- Purpose: small weights that users add or remove to match an underwater vehicle to fresh or salt water.
- Three equal pieces must give at least 65 g together, weighed in water.
- They lie in a round pocket 46.4 mm across. The full stack may be 7.5 mm high.
- Two round posts, up to 9.4 mm across, stand in the pocket 33 mm apart, symmetrical about its centre.
- A flat lid holds them from below; they carry only their own weight.
- Wet with sea water for years, and handled with bare fingers.
- 4,500 a year.

The stack height divided by three gives 2.5 mm, a stock thickness. That leaves nothing for the sheet's tolerance: at 0.1 mm over, three discs stand 7.8 mm high, 0.3 mm too much, and the lid does not close. So the thickness is limited to 2.3 to 2.5 mm: the sheet is ordered to these limits, and measured before it is cut. The model below shows the disc at the upper limit, where three just fill the 7.5 mm. A disc of 45.5 mm drops into the 46.4 mm pocket with 0.45 mm all round.

Two notches, 9.6 mm wide and open at the rim, clear the posts. About 1,437 mm² remain, so a disc weighs 1,437 x 2.5 x 0.008 = 29 g and displaces 3.6 g of water. Three give 75 g in water, above the 65 g asked; from sheet of 2.3 mm they still give 1,437 x 2.3 x 0.007 x 3 = 69 g.

Stainless 316 is used bare, so there is no coating to chip when users handle it. It is not proof against sea water for years: where wet discs lie face to face, it can stain and pit. A weight without load can bear that, but after use in the sea the discs should be taken out, rinsed in fresh water and dried apart. The outline is flat, so it is laser cut from sheet; 4,500 a year does not call for a stamping die. The corners where notch meets rim are rounded to 1 mm, and tumbling takes the burr off the edges.

The part in OpenSCAD (millimetres):

```openscad
// Trim weight.

$fn = 192;

BELLY_PITCH = 33;
TRIM_D = 45.5;
TRIM_T = 2.5;  // upper limit: the sheet may have 2.3 to 2.5, and is measured before it is cut
TRIM_NOTCH = 9.6;
TRIM_FILLET = 1;
SIDES = [1, -1];

// A notch with a round end, open at the rim.
module notch() {
    hull()
        for (x = [0, TRIM_NOTCH])
            translate([BELLY_PITCH / 2 + x, 0])
                circle(d = TRIM_NOTCH);
}

module plate() {
    offset(r = TRIM_FILLET)
        offset(delta = -TRIM_FILLET)
            difference() {
                circle(d = TRIM_D);
                for (side = SIDES)
                    scale([side, 1])
                        notch();
            }
}

linear_extrude(height = TRIM_T)
    plate();
```
